- Carries the live parts of a three-pole 600 V, 60 A switch and keeps the poles apart, next to the arc.
- Datum: crossbar axis, middle pole. Poles 42 mm apart.
- Earthed steel pan, 59 mm below the axis; the base is screwed to it from beneath. Live metal stays 12.7 mm away.
- Copper jaws: 39 mm toward the line and 19 toward the load, feet 34 mm below the axis. Fuse clips: 50.7 mm toward the load. Each jaw is held by a 4.8 x 13 tapping screw, 14 mm to its load side, through 1.5 mm copper. Each clip has a loose M5 nut beneath.
- Line jaws' tails: live copper, 17 x 1.5 mm, down through the deck 51 mm toward the line, each with a clinch nut that stands out 2 mm on its load side. They end 57 mm below the axis, so the pan is open beneath them, from 28 mm on the line side outward and 130.4 mm wide.
- Steel springs, 0.8 mm thick and 10 wide, back the jaws and clips and pass beneath them.
- Fuses: 27 mm across; their line ends stand 36 mm toward the load and need a stop.
- Crossbar: 16 mm journals, dropped in from above; side load up to 310 N.
- Arc cases: 37.2 wide, 28 long, 79.9 high, from 31 to 59 mm on the line side. They vent toward the line.
- A flat cover closes the top, 46 mm above the axis. Its prongs reach down the bearings' slots to 8.15 mm above the axis and keep the crossbar in.
- 2,000 a year.

Arc heat and creepage point to BMC, a thermoset that doesn't melt. It is compression moulded and parted at the deck, with 0.6° of draft on the walls.

Four barriers, 4.4 mm thick at the deck, run from pan to cover. The bays between them are 37.6 mm wide and take the arc cases. The same barriers carry the crossbar in 16.3 mm bearings, open at the top so that it drops in. Above the axis the slots widen, so only the journal's lower half bears sideways. If one barrier took all 310 N, it would see 310 / (8 x 3.7) = 10.5 MPa; BMC stands over 100 in compression.

The deck stands 25 mm above the pan. The jaw screws reach 11.5 mm into it, so their tips stay 13.5 mm from earthed steel, in blind bosses. Hexagonal pockets hold the clips' nuts.

Short ribs locate the arc cases lengthwise. The wall at the line end stops 9 mm above the axis, and the gas leaves over it. Four bosses in the outer barriers take the cover's screws.

CAD program (build123d, mm):

```python
"""Switch base. x runs from line to load, y from pan to cover, z across the poles from the middle one.

The crossbar's axis lies at x = -82, y = 120."""

from contextlib import contextmanager
from build123d import *

BOSS_PILOT = 4.3
CLEAR5 = 5.5
NUT_H = 4.7
PLAY, DRAFT = 0.3, 0.6
SIDES = (-1, 1)
PAN_Y = 61
AXIS_Y = 120
ROTOR_X = -82
POLE_PITCH = 42
STRAP_W = 17
BACKING_T = 0.8
BACKING_W = 10
POLES = [k * POLE_PITCH for k in (-1, 0, 1)]
BARRIERS = [k * POLE_PITCH for k in (-1.5, -0.5, 0.5, 1.5)]
BARRIER_T = 4.4
DECK_T = 4
DECK_Y = 86
TOP_Y = 166
CROSSBAR_D = 16
BASE_Z = BARRIERS[-1] + BARRIER_T / 2
LINE_JAW_X = ROTOR_X - 39
HINGE_JAW_X = ROTOR_X + 19
JAW_SCREW = 14
LINE_TAIL_X = -134
JAWS = [(x, z) for x in (LINE_JAW_X, HINGE_JAW_X) for z in POLES]
FUSE_L = 139.7
FERRULE = 16
GROOVE = (4, 6.4)
FUSE_X = -46  # its grooved end
CLIP_X = (FUSE_X + GROOVE[1] + PLAY + FERRULE / 2, FUSE_X + FUSE_L - FERRULE / 2)
CHUTE_X = (-141, -113)
BASE_X = CHUTE_X[0] - 4.2
SWITCH_SCREWS = [(x, z) for x in (-98, -40) for z in BARRIERS[1:3]]
SHIELD_SCREWS = [(ROTOR_X + s * 18, z) for s in SIDES for z in BARRIERS[::3]]
X, Y, Z = Vector(1, 0, 0), Vector(0, 1, 0), Vector(0, 0, 1)
CUT = Mode.SUBTRACT


@contextmanager
def layer(axis, start=-300, end=300, mode=Mode.ADD, draft=0):
    """A sketch square to the axis, in (y, z), (x, z) or (x, y), extruded from start to end."""
    with BuildSketch() as sketch:
        yield
    plane = Plane.YZ if axis == X else Plane.XZ if axis == Y else Plane.XY
    extrude(Pos(axis * start) * (plane * sketch.sketch), abs(end - start), axis * (1 if end > start else -1), taper=draft, mode=mode)


def outline(*corners, mode=Mode.ADD):
    """A polygon of corners (u, v) or (u, v, radius)."""
    face = Face(Wire.make_polygon([c[:2] for c in corners]))
    for u, v, r in (c for c in corners if len(c) > 2 and c[2]):
        face = face.fillet_2d(r, [face.vertices().sort_by_distance((u, v, 0))[0]])
    add(face, mode=mode)


def rect(u0, u1, v0, v1, r=0, mode=Mode.ADD):
    outline((u0, v0, r), (u1, v0, r), (u1, v1, r), (u0, v1, r), mode=mode)


def discs(d, *centres, mode=Mode.ADD):
    with Locations(*centres):
        Circle(d / 2, mode=mode)


def slot(w, a, b, mode=Mode.ADD):
    SlotCenterPoint((Vector(a) + Vector(b)) / 2, b, w, mode=mode)


def mirrored(*half):
    """A path and its mirror image about u = 0."""
    return [(-u, *rest) for u, *rest in half[::-1]] + list(half)


def deck(x0, x1, floor, top, screws, clip_x, fixing_x):
    """A raised floor between four barriers. Each terminal has its own screw into a boss; the clip's nut lies free in a pocket."""
    seat, bosses = floor - BACKING_T, DECK_Y - 16
    with layer(Y, floor, floor - DECK_T, draft=DRAFT):
        rect(x0, x1, -BASE_Z, BASE_Z)
    for end in (top, PAN_Y):
        with layer(Y, floor, end, draft=DRAFT):
            for z in BARRIERS:
                rect(x0, x1, z - BARRIER_T / 2, z + BARRIER_T / 2)
    with layer(Y, floor - DECK_T, PAN_Y, draft=DRAFT):
        discs(12, *screws)
    with layer(Y, PAN_Y, PAN_Y + 13, CUT, DRAFT):
        discs(BOSS_PILOT, *screws)
    for z in POLES:
        with layer(Y, floor - DECK_T, bosses, draft=DRAFT):
            slot(13, (fixing_x[0], z), (clip_x, z))
            discs(12, *((x, z) for x in fixing_x))
        with layer(Y, floor, bosses + 3, CUT, DRAFT):
            discs(BOSS_PILOT, *((x, z) for x in fixing_x))
        with layer(Y, floor, seat, CUT), Locations((clip_x, z)):
            Rectangle(BACKING_W + PLAY, 31)
        with layer(Y, seat, seat - NUT_H - PLAY, CUT, DRAFT), Locations((clip_x, z)):
            RegularPolygon(4.2, 6, major_radius=False)
        with layer(Y, seat, bosses + 3, CUT, DRAFT):
            discs(CLEAR5, (clip_x, z))


with BuildPart() as base:
    deck(BASE_X, CLIP_X[0] + 16, DECK_Y, TOP_Y, SWITCH_SCREWS, CLIP_X[0], (HINGE_JAW_X + JAW_SCREW, LINE_JAW_X + JAW_SCREW))
    with layer(Y, DECK_Y, TOP_Y, draft=DRAFT):  # ribs hold the chutes and stop the fuses
        for x, reach in ((BASE_X, 8), (CHUTE_X[1] + 0.2, 7), (FUSE_X - 4.6, 12)):
            for z in BARRIERS:
                rect(x, x + 4, max(z - reach, -BASE_Z), min(z + reach, BASE_Z))
    for x, top in ((BASE_X, AXIS_Y + 9), (ROTOR_X - 17.5, AXIS_Y - 10)):  # the chutes vent over one wall; the other parts line from load
        with layer(Y, DECK_Y, top, draft=DRAFT):
            rect(x, x + 4, -BASE_Z, BASE_Z)
    with layer(Y, DECK_Y, TOP_Y, draft=DRAFT):
        discs(12.5, *SHIELD_SCREWS)
    with layer(Y, TOP_Y, TOP_Y - 12, CUT, DRAFT):
        discs(BOSS_PILOT, *SHIELD_SCREWS)
    with layer(Z, mode=CUT), Locations((ROTOR_X, AXIS_Y)):  # the crossbar's bearings
        Circle(CROSSBAR_D / 2 + 0.15)
        outline(*mirrored((CROSSBAR_D / 2 + 0.15, 0), (CROSSBAR_D / 2 + 0.7, TOP_Y - AXIS_Y)))
    with layer(Y, DECK_Y, DECK_Y - BACKING_T, CUT), Locations(*JAWS):
        Rectangle(BACKING_W + PLAY, 25)
    with layer(Y, DECK_Y - DECK_T, DECK_Y, CUT, 1):
        for z in POLES:
            rect(LINE_TAIL_X - 0.5, LINE_TAIL_X + 4.5, z - STRAP_W / 2 - 1, z + STRAP_W / 2 + 1)

result = base.part
```
